Hose, gauge and bleed knob all join a bench vacuum pump at this fitting, which sees 0.8 bar of vacuum with water and ethanol vapour. Measured outward from the edge of the pump's valve plate, which has a 10 mm bore 10.5 mm deep, the head's collar has a pocket 2.8 mm long, 24.8 mm wide and 14 mm high, open at the top until the cover shuts it, then a 13.1 mm passage, open at the top likewise, to its outer face at 6.2 mm. On a cross-axis 18.2 mm out, a G1/4 gauge stem with 11 mm of thread enters from above onto a 2.5 mm washer, a G1/8 hose nipple seals 17 mm to one side, pushed with about 40 N, and a knob with M10×1 thread, 11.8 mm skirt bore and conical needle closes 16 mm to the other; 10,000 are needed yearly.

Four connections meet here, and the gauge must stay upright without a screw. I mould the cross in PA6, with side cores for the passages and an unscrewing core for the gauge's thread; the nipple's thread is tapped.

A 9.9 mm stub plugs 8.8 mm into the valve plate, with an O-ring squeezed by 20%. A key plate, 2.6 × 20 × 13.8 mm, sits in the collar's pocket with 0.1 mm free in front, behind, above and below. The collar, valve plate and cover trap it, so the fitting can't pull out, and it can tilt by only about 0.2/20, or 0.6°.

Pushing the hose on bends the 12.6 mm neck at the key plate. With 40 N × 15.5 mm that is about 3 MPa.

The gauge seals on the socket's floor, 12.5 mm down, because its parallel thread doesn't seal. Room air reaches the needle's 2.7 mm seat through a 1.8 mm hole on the underside, away from drips.

The model, in build123d:

```python
"""Inlet fitting. The origin is where its axes cross, 18.2 mm out from the valve plate's edge; x points into the pump, z up.
INLET_X and KEY_PLATE_X alone count along x from a plane 10.2 mm out from that edge."""

from build123d import *

DRAFT = 0.6
G18 = 9.728
G14 = 13.157
INLET_BORE = 10
GLAND_H = 1.2
GLAND_L = 2
INLET_X, BARREL_D, BARREL_Y, SOCKET_D, SOCKET_H = -8, 15.6, (-22, 17), 17.4, 18
NECK_D = 12.6
STUB_L = 27
SPIGOT_L = 13
GLAND_Y = -27.5
NEEDLE_SEAT_Y = -16
KEY_PLATE_X = 7.5
KEY_PLATE = (2.6, 20, 13.8)
SOCKET_FLOOR = 5.5
KNOB_SKIRT = 7.3
SEAT_D = 2.7
CUT = Mode.SUBTRACT


def turned(*points):
    """A body of revolution about z through (r, z) points; a third number rounds that corner."""
    with BuildPart() as body:
        with BuildSketch(Plane.XZ) as section:
            Polygon(*[p[:2] for p in points], align=None)
            for r, z, radius in (p for p in points if len(p) == 3):
                fillet(section.vertices().sort_by_distance((r, z, 0))[0], radius)
        revolve(axis=Axis.Z)
    return body.part


def cored(plane, spots, d, depth, draft=1.5):
    """Tapered core pins, d across on the plane."""
    with BuildPart() as pins:
        with BuildSketch(plane), Locations(*spots):
            Circle(d / 2)
        extrude(amount=depth, taper=draft)
    return pins.part


def drilled(d, depth, thread=0, tapped=0):
    """A drilled hole down from z = 0, with its point, and its thread at the major diameter."""
    mouth = [(thread / 2, 0), (thread / 2, -tapped), (d / 2, -tapped)] if thread else [(d / 2, 0)]
    return turned((0, 0), *mouth, (d / 2, -depth), (0, -depth - 0.3 * d))


G18_NIPPLE = (8.8, 10, G18, 8.5)
ALONG_Y, ALONG_X = Rot(-90, 0, 0), Rot(0, 90, 0)


def fitting_cores():
    """The needle's bore and seat, the nipple's bore, the passage to the pump, the gauge socket and the bleed hole."""
    tip, seat, end = BARREL_Y[0] - SPIGOT_L, NEEDLE_SEAT_Y, BARREL_Y[1]
    return [ALONG_Y * turned((0, tip), (3.2, tip), (3, seat), (SEAT_D / 2, seat), (SEAT_D / 2 - 0.05, seat + 2), (0, seat + 2)),
            ALONG_Y * turned((0, seat + 2), (4, seat + 2), (4.3, end), (0, end)),
            ALONG_X * turned((0, 3), (2.1, 3), (2.35, STUB_L), (0, STUB_L)),
            turned((0, 2.5), (2.65, 2.5), (2.7, SOCKET_FLOOR), (G14 / 2, SOCKET_FLOOR), (G14 / 2, SOCKET_H), (0, SOCKET_H)),
            cored(Plane.XY.offset(-BARREL_D / 2), [(0, seat - 3)], 1.8, BARREL_D / 2 - 2, 1)]


def fitting_body():
    """Its stub plugs into the valve plate; the key plate, shut in the collar by the head cover, holds it in and upright."""
    (start, end), r, tip = BARREL_Y, BARREL_D / 2, BARREL_Y[0] - SPIGOT_L
    key, stub, root, gland = KEY_PLATE_X - INLET_X, INLET_BORE / 2 - 0.05, INLET_BORE / 2 - GLAND_H, STUB_L - 4
    with BuildPart() as fitting:
        add(ALONG_Y * turned((0, tip), (4.5, tip), (5, tip + 0.5), (5, start - KNOB_SKIRT), (5.8, start - KNOB_SKIRT), (5.8, GLAND_Y - 1), (4.7, GLAND_Y - 1), (4.7, GLAND_Y + 1),
                             (5.8, GLAND_Y + 1), (5.8, start), (r, start, 0.8), (r, end, 0.8), (0, end)))
        add(turned((0, 0), (SOCKET_D / 2, 0), (SOCKET_D / 2 - 0.2, SOCKET_H, 0.5), (0, SOCKET_H)))
        add(ALONG_X * turned((0, 0), (NECK_D / 2, 0), (NECK_D / 2, key + 1), (stub, key + 1), (stub, gland), (root, gland), (root, gland + GLAND_L), (stub, gland + GLAND_L),
                             (stub, STUB_L - 0.6), (stub - 0.4, STUB_L), (0, STUB_L)))
        with BuildSketch(), Locations((key + KEY_PLATE[0] / 2, 0)):
            Rectangle(*KEY_PLATE[:2])
        extrude(amount=KEY_PLATE[2] / 2, both=True, taper=DRAFT)
    return fitting.part


with BuildPart() as fitting:
    add(fitting_body())
    add(fitting_cores(), mode=CUT)
    with Locations(Pos(0, BARREL_Y[1]) * ALONG_Y):
        add(drilled(*G18_NIPPLE), mode=CUT)

result = fitting.part
```
